Wires cross each wrist joint of a robot along its axis, inside a hollow motor shaft at up to 6,000 rpm. They need a smooth lining that turns with the joint's output. Measured from the output end, z = 0:
- Output flange: bore Ø7.97, z = 0 to 7; it must hold the lining and turn it
- Rotating seal lip for Ø8, z = 19 to 22, in grease
- Motor shaft: bore Ø8.8, z = 22 to 66; no contact
- Encoder ring: D-shaped Ø8 bore, flat 3.7 mm from the axis, z = 70.6 to 76.1; its height and angle must be set here
- Inside: a Ø6.44 slip ring capsule is bonded into the far end of one in three; the others take a hollow Ø6.6 plastic plug, pressed 7 mm in at z = 0

Three wrists in each robot make 6,000 a year.

The neighbours leave a sleeve between Ø6.5 and Ø8, so I start from precision tube with a 0.75 mm wall and cut it to 76.1 mm. Stainless 304 keeps the seal's track free of rust. The outside is ground, since the lip rubs on it at motor speed. Grinding alone is not enough: at Ø8 and 6,000 rpm the lip runs at 2.5 m/s, seal makers ask for a track of at least 45 HRC, and 304 tube stays well below that. On the bare tube, the lip would wear a groove and let grease past. So I have the outside hard-chromed, which gives over 60 HRC: the tube is ground to Ø7.94, plated with its ends plugged, and ground again to Ø8, which leaves 0.03 mm of chrome.

At Ø8 it presses into the flange with 0.03 mm of interference over 7 mm, and needs no screw or key. It clears the motor shaft by 0.4 mm all round.

The far end has a flat 3.7 mm from the axis. The flat sets the encoder ring's angle, and its lower end, at z = 70.6, is a small step on which the ring stands. The wall there is still 0.45 mm. The flat is ground in after plating, since chrome on it would keep the ring's D-shaped bore from going on.

Both ends are chamfered outside, to enter the flange and the seal, and inside, so that no edge cuts the wires. The chamfer does not protect the seal from the flat: the far end goes through first, and the sharp 0.3 mm step at z = 70.6 would then meet the lip head-on and could cut it. So the tube is fitted with a thin, round-nosed plastic cap over that end, greased, Ø8.4 outside and 7 mm deep, which covers flat and step. It passes the shaft's Ø8.8 bore, and is pulled off beyond it before the encoder ring goes on. It is a fitting tool, used again for the next tube, so the model below leaves it out.

The part in CadQuery (millimetres):

```python
"""Small wire tube."""

import cadquery as cq

WRIST_OFFSET = 85.35
GAP = 1
BEARING_SINK = 0.5
STATOR_START = 9
WIRE_TUBE = 8
WIRE_TUBE_WALL = 0.75
TUBE_FLAT = 3.7
PLATE_DEPTH = 7
BOARD = 1.6
BOARD_POST = 10
MAGNET_RING_GAP = 0.5
TUBE_ABOVE_BOARD = 6

# The small joint. Its axis is z, with the cap above and the output below
out = WRIST_OFFSET - 42 - GAP  # from the port's axis to the output end
band = 7  # width of the flat ring, and depth of the socket
cross_w = 9  # crossed roller bearing
cup_l = 19.5
cup_sink = 4.5  # its boss lies this deep in the bearing's inner ring
stator_l = 15  # frameless motor

flange_floor = band / 2 - BEARING_SINK
z_flange = BEARING_SINK - out
z_cup = z_flange + cross_w
z_boss = z_cup - cup_sink
z_gear = z_boss + cup_l
z_plate = z_gear + STATOR_START + stator_l + 0.5 + PLATE_DEPTH
z_board = z_plate + BOARD_POST
tube_length = z_board + BOARD + TUBE_ABOVE_BOARD - z_flange + flange_floor
tube_shoulder = tube_length - TUBE_ABOVE_BOARD + MAGNET_RING_GAP

stock = 0

# r is the finished size, over 0.03 of ground hard chrome for the seal's lip
r, bore_r, nose = WIRE_TUBE / 2 + stock, WIRE_TUBE / 2 - WIRE_TUBE_WALL, 0.3 + stock
bore_edge = 0.2

tube = (
    cq.Workplane("XZ")
    .polyline([
        (bore_r + bore_edge, 0),
        (r - nose, 0),
        (r, nose),
        (r, tube_length - nose),
        (r - nose, tube_length),
        (bore_r + bore_edge, tube_length),
        (bore_r, tube_length - bore_edge),
        (bore_r, bore_edge),
    ])
    .close()
    .revolve(360, (0, 0), (0, 1))
)

# the flat clocks the encoder's ring, and its end sets the ring's height
flat = (
    cq.Workplane("XY")
    .box(2, WIRE_TUBE, TUBE_ABOVE_BOARD, centered=(True, True, False))
    .translate((-TUBE_FLAT - 1, 0, tube_shoulder))
)

result = tube.cut(flat)
```
